Please design the link that pushes a track idler's axle along its slot when the track is tensioned. There is one at each end of the axle, on the outside of the beam's flange.

Take the axle's centre on the flange face as datum. An M10 screw with a 28 mm washer clamps the link to the axle's end there. An M10 adjusting stud runs parallel to the slot, 15 mm off the face, from a fixed lug 125 mm toward the middle of the beam. The stud's end must be fixed to your part.

At peak drive torque the stud pushes with 800 N. Stand no more than 35 mm off the flange, to stay inside the track's edge. It lives in mud and salt. 1,600 a year.

The screw's axis is square to the flange and the stud's is parallel to it, so the natural shape is an angle: one leg flat on the flange, one standing up to meet the stud. I cut it from 4 mm S235 and fold it once, with a 4 mm inside radius.

It is 28 mm wide, like the washer, with a round end about the 11 mm screw hole. The standing leg's far face is 33 mm from the axle, which leaves room for washer and bend, and it rises 27 mm. The stud sits in a 10.2 mm hole, drilled after folding so that its height is true, and is welded. Bare S235 would rust in mud and salt, so the link is painted after welding; the stud's thread is masked, and greased instead.

The 800 N acts 13 mm from the middle of the flat leg: 10.4 N m on 28 × 4² / 6 = 75 mm³ is 139 MPa, against a yield of 235.

The part in CadQuery (millimetres):

```python
"""Tension yoke. About the axle screw, on the flange's face; its leg stands up at +x."""

import cadquery as cq

CLEAR = {3: 3.4, 4: 4.5, 5: 5.5, 6: 6.6, 8: 9, 10: 11, 12: 13}
STUD_OUT = 15
YOKE_T, YOKE_H, YOKE_REACH, STUD_HOLE = 4, 28, 33, 10.2


def folded(reach, height, t):
    """The section of a bent sheet: along +x, then up; t is the thickness and the inside radius."""
    return (
        cq.Workplane("XZ")
        .lineTo(reach - 2 * t, 0)
        .tangentArcPoint((reach, 2 * t), relative=False)
        .lineTo(reach, height)
        .lineTo(reach - t, height)
        .lineTo(reach - t, 2 * t)
        .tangentArcPoint((reach - 2 * t, t), relative=False)
        .lineTo(0, t)
        .close()
    )


part = folded(YOKE_REACH, STUD_OUT + 12, YOKE_T).extrude(YOKE_H / 2, both=True)
part = part.union(cq.Workplane("XY").circle(YOKE_H / 2).extrude(YOKE_T))
part = part.cut(cq.Workplane("XY").circle(CLEAR[10] / 2).extrude(YOKE_T))
part = part.cut(
    cq.Workplane("YZ", origin=(YOKE_REACH, 0, STUD_OUT)).circle(STUD_HOLE / 2).extrude(-YOKE_T)
)

result = part
```
